Please design the fixed axle of a belt wheel that is also the belt's tensioner. The wheel turns on two ball bearings of 12 mm bore and 8 mm width, whose outer faces are 46 mm apart; they must not wander along the axle.

The axle's ends lie in two slots of an aluminium housing. The slots are 12.2 mm high and 69 mm apart from end to end, and the axle slides along them as the belt is tightened. Two M5 screws do the tightening. They run along the slots, 29 mm to each side of the wheel's middle, and pull the axle square to its length.

The belt loads the wheel with about 1 kN. The air is dusty, and there is no regular oiling. Yearly need: 120.

The screws have to pull on the axle itself, so I tap it crosswise, M5 right through, 29 mm to each side. That does away with a separate yoke.

It is turned from C45 bar, 68 mm long, and blackened. At 11.98 mm diameter it slips through the bearings and along the slots. Grooves for standard circlips, 11.5 mm in diameter and 1.1 mm wide, start 23 mm from the middle and hold the bearings from outside. That leaves 2.4 mm between each groove and the tapped hole.

Each bearing's middle lies 10 mm inside its screw, so 500 N a side bends the axle with 5 N m. On 12 mm that is about 30 MPa, constant between the bearings and falling towards the threads, where the section is weakest.

The part in build123d (millimetres):

```python
"""Idler axle."""

from build123d import *

RIGHT = (1, 0, 0)
SIDES = (-1, 1)
LEAD_IN = 0.5
PILOT_FIT = 0.02
WHEEL_W = 32
IDLER_W = 46
WHEEL_BEARING = (12, 28, 8)
AXLE_D = WHEEL_BEARING[0]
IDLER_AXLE_L = 68
IDLER_SCREW = 29
CLIP_GROOVE = 11.5
CLIP_ROOM = 1.1


def rods(points, way, d, length, mode=Mode.ADD):
    with Locations(*[Plane(point, z_dir=way) for point in points]):
        Cylinder(d / 2, length, align=(Align.CENTER, Align.CENTER, Align.MIN), mode=mode)


def holes(points, way, d, depth):
    rods(points, way, d, depth, Mode.SUBTRACT)


def half_section(points):
    """The section of a turned piece, from radius and height."""
    with BuildSketch(Plane.XZ) as section:
        Polygon(*points, align=None)
    return section.sketch


def mirrored(points):
    """A turned section that is alike on both sides of z = 0."""
    return [*points, *[(r, -z) for r, z in reversed(points)]]


def axle_profile(length, width=WHEEL_W):
    r, inner, outer = (AXLE_D - PILOT_FIT) / 2, width / 2, width / 2 + CLIP_ROOM
    return mirrored([(r, inner), (CLIP_GROOVE / 2, inner), (CLIP_GROOVE / 2, outer), (r, outer), (r, length / 2 - LEAD_IN), (r - LEAD_IN, length / 2), (0, length / 2)])


length = IDLER_AXLE_L
width = IDLER_W
screw = IDLER_SCREW

with BuildPart() as p:
    revolve(half_section(axle_profile(length, width)), Axis.Z)
    holes([(-AXLE_D / 2, 0, side * screw) for side in SIDES], RIGHT, 5, AXLE_D)

result = p.part
```
